The underside of a cargo drone's nose needs a cover against spray and dust. Positions are x forward, y sideways and z above ground, from the airframe's datum.

- Four M4 screws from below into posts on a shelf that is tilted 7°, nose up: x 406 and 436, y ±77, with the shelf's underside at z 439 to 442.
- Meets the upper cover at z 451 within 66 mm of the middle, rising to z 462 beyond 82 mm.
- A radar, 94 mm wide and 22 mm thick, passes up through it at x 478. Its bracket lies against the underside at z 372, with screws at x 426, y ±24.
- Two hinge liners stand on it at z 419, each with two screws, at x 394, y ±165 and x 412, y ±178.
- Arm hinges stand at x 358, y ±241; the arms swing past the sides.
- Slides on from the front. Sun, rain, hose. 1,000 a year.

Sun and rain on a visible shell point to ASA, injection moulded with 2.2 mm walls. The cover is drawn straight down, so its side walls lean by about 3°.

The shelf lies some 65 mm above the floor. Four tapered wells rise to it from below and end in a 2.5 mm seat, parallel to the tilted shelf. Short M4 screws then do, and the wells are wide enough for a key that follows the tilt.

Six bosses stand inside the shell. Two take the radar bracket's screws from below. Four rise to z 419 under the liners. All are cored to 3.3 mm for thread-forming screws, which saves inserts.

An opening of 32 x 100 mm lets the radar through. The back is open so that the cover slides over the shelf, and the sides are cut away where the arms swing. Most corners of these openings are rounded to 6.5 mm.

The top edge follows the upper cover's step and stays 0.6 mm below it, so the two shells never fight for the same seat.

The part in build123d (millimetres):

```python
"""Chin cover."""

import functools
import math
from build123d import *

SIDES = (-1, 1)
MOULD_DRAFT = 1
LEAST_DRAFT = 0.6
PIN = {"front": (358, 241, 471), "rear": (-284, 227, 584)}
PIN_LEAN_BACK = 7
BASE_BACK = -56
TAPPING_HOLE, TAPPING_BOSS = 3.3, 8.6
SHEET = 2
DECK_Z = {"front": -36, "rear": -20}
POSTS = (100, 130)
POST_Y = 77
RADAR_FIX = (426, 24)
COVER_WALL, SIDE_DRAFT, SEAM_GAP, CREASE, SHARP = 2.2, 0.055, 0.6, 3, 42
NOSE_SEAM, NOSE_SEAM_MID = 462, 451
NOSE_UPPER = [(40, (228, 440), (267, 590), (385, 584), (447, 560), (499, 527), (519, 482), (521.5, 440)),
              (64, (228, 440), (267, 596), (368, 591), (432, 570), (497, 535), (519, 483), (521.5, 440)),
              (86, (228, 440), (267, 588), (364, 582), (428, 560), (489, 526), (503, 483), (505.5, 440)),
              (150, (228, 440), (267, 567), (338, 559), (386, 536), (443, 503), (471, 478), (473.5, 440)),
              (172, (228, 440), (267, 567), (335, 554), (385, 533), (434, 508), (460, 478), (462.5, 440)),
              (209, (228, 440), (267, 565), (350, 546), (398, 528), (441, 509), (451, 482), (453.5, 440))]
NOSE_LOWER = [(47, (300, 475), (320, 372), (467, 372), (503, 426), (520.5, 444), (522.5, 475)),
              (55, (300, 475), (320, 368), (472, 368), (513, 430), (520.5, 446), (522.5, 475)),
              (64, (300, 475), (320, 368), (473, 368), (514, 432), (521, 450), (522.5, 475)),
              (86, (300, 475), (320, 379), (468, 379), (493, 432), (504, 461), (505, 475)),
              (172, (300, 475), (320, 404), (441, 404), (453, 436), (461, 461), (462, 475)),
              (208.5, (300, 475), (320, 410), (429, 408), (443, 438), (452, 461), (453, 475))]
NOSE_WINDOW = [(262, 521), (301, 515), (345, 522), (404, 521), (432, 506), (438, 492), (439, 461), (431, 429), (370, 424)]  # x, z
SEAM_STEP, CHIN_EDGE, CHIN_NOTCH = (66, 82), [(335, 104), (382, 116)], (464, 496, 50)
LINER = {419: [(398, 153), (424, 178), (428, 215)], 462: [(402, 150), (432, 174), (443, 215)], 540: [(404, 145), (437, 171), (449, 215)]}
LINER_SCREWS = [(394, 165), (412, 178)]
WELL_D, WELL_TAPER, WELL_FLOOR = 10, 6.5, 2.5
TAIL_UPPER = [(70, (-240, 600), (-249, 744), (-370, 726), (-450, 697), (-488, 662), (-492, 600)),
              (108, (-232, 600), (-240, 712), (-365, 692), (-440, 676), (-470, 658), (-474, 600)),
              (122, (-231, 600), (-236, 673), (-345, 673), (-425, 671), (-460, 656), (-464, 600)),
              (131, (-206, 600), (-234, 673), (-343, 673), (-420, 672), (-455, 656), (-459, 600)),
              (146, (-163, 600), (-168, 673), (-340, 673), (-412, 676), (-446, 655), (-450, 600)),
              (176, (-163, 600), (-168, 673), (-340, 673), (-398, 684), (-425, 654), (-429, 600)),
              (197, (-163, 600), (-168, 671), (-337, 671), (-398, 681), (-411, 653), (-415, 600))]
TAIL_LOWER = [(70, (-236, 660), (-256, 542), (-452, 542), (-482, 600), (-489, 644), (-490, 660)),
              (122, (-236, 660), (-256, 546), (-432, 550), (-454, 600), (-461, 644), (-462, 660)),
              (176, (-236, 660), (-256, 556), (-402, 566), (-418, 600), (-426, 644), (-427, 660)),
              (195.5, (-236, 660), (-256, 560), (-394, 570), (-404, 600), (-412, 644), (-413, 660))]
ANTENNA_AT = (-265, 158)
DOME = {660: (28, 11), 673.5: (27, 11), 678: (23, 10), 717: (16, 7), 719: (14, 6)}  # the boss over it: half width and corner at each height


def corner(before, at, after, r):
    """Where an arc of radius r leaves the line into a corner, its middle, and where it joins the line out of it."""
    a, b = (before - at).normalized(), (after - at).normalized()
    half = math.radians(a.get_angle(b)) / 2
    return at + a * (r / math.tan(half)), at + (a + b).normalized() * (r / math.sin(half) - r), at + b * (r / math.tan(half))


def rounded(points, closed=True):
    """A wire through corners (x, y) or (x, y, radius)."""
    spots = [Vector(p[0], p[1]) for p in points]
    turns = [corner(spots[k - 1], spots[k], spots[(k + 1) % len(spots)], p[2]) if len(p) > 2 else (spots[k],) for k, p in enumerate(points)]
    edges = []
    for k, turn in enumerate(turns):
        if len(turn) > 1:
            edges.append(Edge.make_three_point_arc(*turn))
        if (closed or k + 1 < len(turns)) and (turns[(k + 1) % len(turns)][0] - turn[-1]).length > 1e-6:
            edges.append(Edge.make_line(turn[-1], turns[(k + 1) % len(turns)][0]))
    return Wire(edges)


def prism(points, plane, start, end, mode=Mode.ADD):
    """Extrudes an outline, drawn on a plane, between two heights over that plane."""
    return extrude(plane.offset(start) * Face(rounded(points)), end - start, dir=plane.z_dir, mode=mode)


def cone(place, d, length, angle=MOULD_DRAFT):
    """A boss or a mould's pin, which widens from its tip at a place, along z."""
    return place * Solid.make_cone(d / 2, d / 2 + length * slope(angle), length)


def cored(places, d, depth):
    """Moulded holes that go down from each place; d is their mean diameter."""
    return add([cone(place * Pos(0, 0, -depth), d - depth * slope(LEAST_DRAFT), depth, LEAST_DRAFT) for place in places], mode=Mode.SUBTRACT)


def slope(angle):
    return math.tan(math.radians(angle))


def holes(places, d, depth, lead=0.0, point=0):
    """Holes that go down from each place, with a lead-in, and with the drill's point if they are blind."""
    tip = d / 2 / slope(point / 2) if point else 0
    mouth = [(d / 2 + lead, 0), (d / 2, -lead)] if lead else [(d / 2, 0)]
    hole = Solid.revolve(Plane.XZ * Face(rounded([(0, 0), *mouth, (d / 2, -depth), (0, -depth - tip)])), 360, Axis.Z)
    return add([place * hole for place in places], mode=Mode.SUBTRACT)


def inset(ribs, wall):
    """Closed ribs of (x, y, z), moved in by a wall's thickness."""
    grid, count, inner = [[Vector(p) for p in rib] for rib in ribs], len(ribs[0]), []
    normal = lambda rib: sum((rib[k - 1].cross(rib[k]) for k in range(count)), Vector()).normalized()
    sense = 1 if normal(grid[0]).dot(sum(grid[-1], Vector()) - sum(grid[0], Vector())) > 0 else -1
    for i, rib in enumerate(grid):
        cap = normal(rib) * (sense * (1 if i == 0 else -1))
        inner.append([])
        for k, p in enumerate(rib):
            normals = [(grid[i + di][k] - p).cross(rib[(k + dk) % count] - p).normalized() * (sense * di * dk) for di in SIDES for dk in SIDES if 0 <= i + di < len(grid)]
            step = Vector()
            for _ in range(40):
                step += sum((n * (wall - step.dot(n)) for n in normals), Vector()) * 0.3
                if i in (0, len(grid) - 1):
                    step += cap * (wall - step.dot(cap))
            inner[-1].append(p + step)
    return inner


def faceted(ribs, wall=0.0):
    """The ruled body through closed ribs; with wall, the room inside it."""
    return Solid.make_loft([Wire.make_polygon(rib) for rib in (inset(ribs, wall) if wall else ribs)], ruled=True)


def toward(p, q, by=CREASE):
    return p + (q - p).normalized() * by


def eased(rows, by=CREASE, over=SHARP):
    """Rows of points, with a small flat across each crease that turns by more than an angle."""
    sharp = {k for row in rows for k in range(1, len(row) - 1) if (row[k] - row[k - 1]).get_angle(row[k + 1] - row[k]) > over}
    return [[q for k, p in enumerate(row) for q in ((toward(p, row[k - 1], by), toward(p, row[k + 1], by)) if k in sharp else (p,))] for row in rows]


def cover_body(table, wall=0.0):
    """A cover's whole body from the ribs of one side; the outer rib lies in the drafted side wall, and its edge is bevelled."""
    *half, edge = [[Vector(x, rib[0], z) for x, z in rib[1:]] for rib in table]
    inward = [(q - p).normalized().cross(Vector(0, 1, 0)) for p, q in zip(edge, edge[1:])]
    inward = [n * math.copysign(1, inward[0].X * (edge[-1].X - edge[0].X)) for n in inward]
    ends = [Vector(math.copysign(CREASE, n.X), 0, 0) for n in (inward[0], inward[-1])]
    steps = [ends[0], *[(a + b) * (CREASE / (1 + a.dot(b))) for a, b in zip(inward, inward[1:])], ends[1]]
    leaning = lambda rib: [p - Vector(0, SIDE_DRAFT * abs(p.Z - edge[0].Z), 0) for p in rib]
    half += [[toward(p, q) for p, q in zip(leaning(edge), half[-1])], leaning([p + step for p, step in zip(edge, steps)])]
    half = eased([*zip(*eased([*zip(*half[:-1])])), half[-1]])
    return faceted([[(p.X, -p.Y, p.Z) for p in rib] for rib in half[::-1]] + half, wall)


def both_sides(points):
    """An outline from the (x, y) of its left half."""
    return [*points, *[(p[0], -p[1], *p[2:]) for p in points[::-1]]]


ALONG_Y = Plane((0, 0, 0), x_dir=(1, 0, 0), z_dir=(0, -1, 0))  # outlines of (x, z), heights toward -y
ALONG_X = Plane.YZ  # outlines of (y, z), heights toward +x
ENDS = {"front": 1, "rear": -1}
BULKHEAD = {end: Pos(x, 0, z) * Rot(0, -PIN_LEAN_BACK, 0) for end, (x, y, z) in PIN.items()}


def point(place, *p):
    return (place * Pos(*p)).position


FACES = {end: BULKHEAD[end] * Rot(0, 0, 180 * (end == "rear")) * Pos(BASE_BACK, 0, 0) for end in ENDS}  # x outward from the bulkhead
DECKS = {end: face * Pos(0, 0, DECK_Z[end]) for end, face in FACES.items()}
DOWN = Rot(180, 0, 0)
COVERS = {"nose": NOSE_UPPER, "chin": NOSE_LOWER, "tail": TAIL_UPPER, "tub": TAIL_LOWER}
SIDE_WALL = (188, 220)
EDGE_R = 6.5
NOSE_WINDOW_CUTOUT = [(200, NOSE_WINDOW[0][1]), *[(*p, EDGE_R) for p in NOSE_WINDOW[:-1]], NOSE_WINDOW[-1], (200, NOSE_WINDOW[-1][1])]
CHIN_CUTOUT = both_sides([(280, 240), (CHIN_EDGE[1][0], 240), (*CHIN_EDGE[1], EDGE_R), CHIN_EDGE[0]])
CHIN_HOLE = [(x, y, EDGE_R) for x, y in both_sides([(CHIN_NOTCH[0], CHIN_NOTCH[2]), (CHIN_NOTCH[1], CHIN_NOTCH[2])])]


def seam_cutout(gap, beyond):
    """All that lies to one side of the seam between nose and chin, seen from the front."""
    half = [(SEAM_STEP[0], NOSE_SEAM_MID + gap, EDGE_R), (SEAM_STEP[1], NOSE_SEAM + gap, EDGE_R), (240, NOSE_SEAM + gap), (240, NOSE_SEAM + beyond)]
    return [*half, *[(-p[0], *p[1:]) for p in half[::-1]]]


CHIN_SEAM_CUTOUT = seam_cutout(-SEAM_GAP, 60)


@functools.cache
def cover_room(name, wall):
    return cover_body(COVERS[name], wall)


def post_places(end):
    return [DECKS[end] * Pos(x, k * POST_Y, 0) for x in POSTS for k in SIDES]


def plumb(place, z):
    """The point at a height over a place, with the aircraft's own axes."""
    return Pos(point(place, 0, 0, z))


def beside_tray(place, low, high):
    """A slab that lies parallel to a tray, round one of its posts."""
    return place * Pos(-2 * POST_Y, -POST_Y, low) * Solid.make_box(4 * POST_Y, 2 * POST_Y, high - low)


def wells(end, wall=0.0):
    """The ways to the cover screws, wide enough for a key that follows the tray's tilt; with wall, their outsides."""
    seat = -SHEET - WELL_FLOOR
    return [cone(plumb(p, seat) * Pos(0, 0, 5) * DOWN, WELL_D + 2 * wall - 10 * slope(WELL_TAPER), 90, WELL_TAPER) & beside_tray(p, -120, -SHEET if wall else seat) for p in post_places(end)]


def domes(wall=0.0):
    ring = lambda a, c: both_sides([(-a, a - c), (c - a, a), (a - c, a), (a, a - c)])
    return [faceted([[(ANTENNA_AT[0] + x, k * ANTENNA_AT[1] + y, z) for x, y in ring(*size)] for z, size in DOME.items()], wall) for k in SIDES]


def cover_skin(name):
    """A cover's outside, as a solid."""
    body = cover_room(name, 0)
    if name in ("chin", "tub"):
        return body - wells("front" if name == "chin" else "rear")
    return body + domes() if name == "tail" else body


def lower_cover(name, end, bosses=()):
    with BuildPart() as cover:
        add(cover_skin(name))
        add(cover_room(name, COVER_WALL) - [*wells(end, COVER_WALL), *bosses], mode=Mode.SUBTRACT)
        holes([plumb(post, -SHEET - WELL_FLOOR / 2) * Pos(0, 0, WELL_FLOOR) for post in post_places(end)], 5, 2 * WELL_FLOOR)
    return cover.part


CHIN_FLOOR, LINER_FLOOR = NOSE_LOWER[0][2][1], min(LINER)
RADAR_BOSSES = [Pos(RADAR_FIX[0], k * RADAR_FIX[1], CHIN_FLOOR + 13) for k in SIDES]
LINER_BOSSES = [Pos(x, k * y, LINER_FLOOR) for k in SIDES for x, y in LINER_SCREWS]

with BuildPart() as cover:
    add(lower_cover("chin", "front", [cone(p * DOWN, TAPPING_BOSS, 24) for p in RADAR_BOSSES + LINER_BOSSES]))
    prism(CHIN_SEAM_CUTOUT, ALONG_X, 200, 600, Mode.SUBTRACT)
    prism(CHIN_CUTOUT, Plane.XY, 300, 500, Mode.SUBTRACT)
    prism(CHIN_HOLE, Plane.XY, 300, 430, Mode.SUBTRACT)
    for k in SIDES:
        prism(NOSE_WINDOW_CUTOUT, ALONG_Y, *sorted(k * y for y in SIDE_WALL), Mode.SUBTRACT)
    cored(RADAR_BOSSES, TAPPING_HOLE, 14)
    cored(LINER_BOSSES, TAPPING_HOLE, 11.6)

result = cover.part
```
